Between a drone's battery and the tray below it goes a soft layer that keeps the battery off the screw heads and gives it room to swell as it ages. The battery weighs 9.5 kg and covers 190 x 240 mm; from the centre of the tray, with x along the battery's short side, four screw heads, 7.6 mm across and 2.2 mm high, stand at (±86, ±43) mm, and the tray has six windows of 52 x 56 mm, centred at x = ±33 mm and y = -70, 0 and 70 mm. Stops stand 0.5 mm outside the battery's sides, every gram counts, and the maker needs 240 a year.

Sponge sheet does both jobs, and a laser cuts it without a die, which 240 a year would hardly repay.

The sheet is 5 mm thick, so 2.8 mm remain over the screw heads for squeeze and swelling. It measures 186 x 232 mm, a little less than the battery, so it stays clear of the stops when it bulges.

The six windows repeat those of the tray, since foam over a hole carries nothing. About 25,700 mm² remain, and 93 N over that is 3.6 kPa, a light load for sponge.

Round each screw head the pad has a notch, 10 mm wide and open to the edge. A closed hole of that width would leave a strip only 2 mm wide outside it, which would tear when the pad is handled. The pad is bonded to the tray, so it stays put when the battery is lifted out.

The part in build123d (millimetres):

```python
"""Pack pad. Holds the pack off the tray's screws, and lets it swell."""

from build123d import *

TRAY_WINDOW, TRAY_GRID = (52, 56, 10), (66, 70, 2, 3)
POST_AT = (86, 43)
PACK = (190, 240, 100)
PACK_PAD = 5
CUT = Mode.SUBTRACT


def corners(x, y):
    return [(x, y), (-x, y), (-x, -y), (x, -y)]


with BuildPart() as pad:
    with BuildSketch():
        RectangleRounded(PACK[0] - 4, PACK[1] - 8, 8)
        with GridLocations(*TRAY_GRID):
            RectangleRounded(*TRAY_WINDOW, mode=CUT)
        with Locations(*corners(PACK[0] / 2, POST_AT[1])):
            SlotCenterToCenter(2 * (PACK[0] / 2 - POST_AT[0]), 10, mode=CUT)
    extrude(amount=PACK_PAD)

result = pad.part
```
